A strap round the back of an exoskeleton wearer's thigh is tightened at a cam buckle. She may have no feeling there, so the buckle must never press on her skin. Design the cushion behind it.

Measured along the strap from the buckle's bar:
- The buckle is 44 mm wide. It reaches 10 mm past the bar on the strap's side and 21 mm over the webbing tab on the other.
- The tab, 38 mm wide, ends 7 mm from the bar. It runs straight to 16 mm, then bends round the thigh by 70°, with a 39 mm radius on its inner face. The cushion can be sewn to it.
- The strap's own lining slides over the cushion when a thinner leg is strapped in, so bulk is unwelcome.
- Sweat and daily wear. 200 a year.

Pressure sores are the risk, so the cushion has to reach past every edge of the buckle. At 56 mm wide it stands 6 mm out on both sides of the 44 mm buckle. Its full thickness starts 16 mm past the bar, again 6 mm beyond the buckle's end.

On the other side it follows the tab's inner face through 60° of the bend. That covers the buckle's rear end and gives a long seam on the webbing. Laid out flat it is a plain rectangle about 82 mm long.

I use 4 mm foam: the strap's lining has to slide over it, and a thicker pad would lift it further. Cut square, the free end on the strap's side would be a 4 mm step: the lining could catch on it and ruck up against her skin. So beyond its full thickness that end runs on for 10 mm along the strap, skived on the wearer's side from 4 mm to a 0.5 mm edge.

The lining is 4 mm foam too. At the girth drawn here its loose end already lies over this ramp, and left square it would bring the two to nearly 8 mm. I ask the lining's designer to skive its last 10 mm as well, on the strap's side and to the same edge: together they are then little more than 4 mm thick. Foam this thin takes the bend by itself, so it is cut flat from sheet, skived at its free end and sewn to the tab without any forming.

The model, in CadQuery:

```python
"""Adjuster pad: the cushion behind the buckle, drawn in plan where it lies on the left thigh.

Along its straight part x runs from the strap's side to the tab's, y points away from the thigh, and z lies across the strap.
The buckle's bar is at x = 103.5, and the face that is sewn to the tab at y = 105.6.
"""

import math
import cadquery as cq

HIP_X = 182  # from the wearer's middle to the hip joint's drive; it sets how far out the thigh's parts lie
UPPER_BACK = 2.5
CLAMP_T = 10
SHELL_H = 180
SHELL_T = 2.5
SHELL_R = 70
SHELL_TURN = 20
SHELL_FLAT = 34
SHELL_WING = 34
STRAP_LAP = 30
WEB_T = 2
BAR_TO_TAB = 7


def polar(r, angle):
    return r * math.cos(math.radians(angle)), r * math.sin(math.radians(angle))


class Strip:
    """Webbing, foam or sheet along a path in XY: lengths, and (angle, radius) for turns to the left. Its width lies along z."""

    def __init__(self, start, heading, path, t, width):
        self.start = start
        self.heading = heading
        self.path = path
        self.t = t
        self.width = width


def leg_length(leg):
    return math.radians(abs(leg[0])) * leg[1] if isinstance(leg, tuple) else leg


def path_length(path):
    return sum(map(leg_length, path))


def station(strip, s, left=0):
    """The plane at s along a strip: x along it, z to its left."""
    (x, y), heading = strip.start, strip.heading
    for leg in strip.path:
        run = max(min(s, leg_length(leg)), 0)
        if isinstance(leg, tuple):
            r, after = math.copysign(leg[1], leg[0]), heading + leg[0] * run / leg_length(leg)
            (ax, ay), (bx, by) = polar(r, heading - 90), polar(r, after - 90)
            x, y, heading = x + bx - ax, y + by - ay, after
        else:
            dx, dy = polar(run, heading)
            x, y = x + dx, y + dy
        s -= leg_length(leg)
    dx, dy = polar(left, heading + 90)
    return cq.Plane((x + dx, y + dy, 0), xDir=(*polar(1, heading), 0), normal=(*polar(1, heading + 90), 0))


def far_end(strip, left=0):
    return station(strip, path_length(strip.path), left)


def buckle_on(tab):
    """Where the bar of the buckle lies that is sewn on the left face of a tab's end."""
    return far_end(tab, (tab.t - WEB_T) / 2).toWorldCoords((BAR_TO_TAB, 0, 0))


def edge_view(strip):
    def point(s, left):
        return station(strip, s, left).origin.toTuple()[:2]

    s = 0
    view = cq.Workplane("XY").moveTo(*point(s, -strip.t / 2))
    # out along the right face, back along the left
    for left, way, path in ((-strip.t / 2, 1, strip.path), (strip.t / 2, -1, strip.path[::-1])):
        if way < 0:
            view = view.lineTo(*point(s, left))
        for leg in path:
            step = way * leg_length(leg)
            if isinstance(leg, tuple):
                view = view.threePointArc(point(s + step / 2, left), point(s + step, left))
            else:
                view = view.lineTo(*point(s + step, left))
            s += step
    return view.close()


CLAMP_X = HIP_X + UPPER_BACK - CLAMP_T
WING = Strip((CLAMP_X - SHELL_T / 2, 0), -90, [SHELL_FLAT / 2, (-SHELL_TURN, SHELL_R), SHELL_WING], SHELL_T, SHELL_H)  # front half of the hard thigh shell; the buckle's tab is riveted to the rear half, its mirror image in y
WING_L = path_length(WING.path)
STRAP_BEND = [STRAP_LAP + 7, (SHELL_TURN - 90, 40)]
THIGH_STRAP = Strip(station(WING, WING_L - STRAP_LAP, (SHELL_T + WEB_T) / 2).origin.toTuple()[:2], -90 - SHELL_TURN,
                    [*STRAP_BEND, 18], WEB_T, 25)
THIGH_FRONT = far_end(THIGH_STRAP).origin
BAND_R = 66  # the strap's bend round the thigh, which begins just past the buckle
BAND_GAP = 4
BAND_LAP = 6
BAND_W = 38
BAND_TAB = Strip(THIGH_STRAP.start, THIGH_STRAP.heading, [*STRAP_BEND, 9], WEB_T, BAND_W)
BAND_REAR = buckle_on(BAND_TAB).x - THIGH_FRONT.x + BAND_GAP + BAND_LAP
BAND_PAD_T, BAND_PAD_W = 4, 56
BAND_PAD_IN = (WEB_T + BAND_PAD_T) / 2
SKIVE_L, SKIVE_EDGE = 10, 0.5  # the free end thins to this edge, so that the strap's lining slides over it
PAD_R = BAND_R - BAND_PAD_IN
PAD_LEAD = math.degrees((4 + SKIVE_L) / PAD_R)  # the free end follows the strap's bend: 4 mm at full thickness, then the skive
PAD_X, PAD_Y = polar(PAD_R, 90 + PAD_LEAD)
ADJUSTER_PAD = Strip((THIGH_FRONT.x - BAND_GAP - BAND_LAP + PAD_X, PAD_Y - THIGH_FRONT.y - BAND_R), PAD_LEAD,
                     [(-PAD_LEAD, PAD_R), BAND_REAR + BAR_TO_TAB + BAND_TAB.path[-1], (-60, STRAP_BEND[1][1] - BAND_PAD_IN), 1],
                     BAND_PAD_T, BAND_PAD_W)
strip = ADJUSTER_PAD

piece = edge_view(strip).extrude(strip.width / 2, both=True)

tip, root = station(strip, 0, strip.t / 2 - SKIVE_EDGE).origin, station(strip, SKIVE_L, -strip.t / 2).origin
skive = (  # the skive, on the wearer's side
    cq.Workplane(cq.Plane(root, xDir=root - tip, normal=cq.Vector(0, 0, 1).cross(root - tip)))
    .rect(3 * SKIVE_L, 2 * strip.width)
    .extrude(-2 * strip.t)
)

result = piece.cut(skive)
```
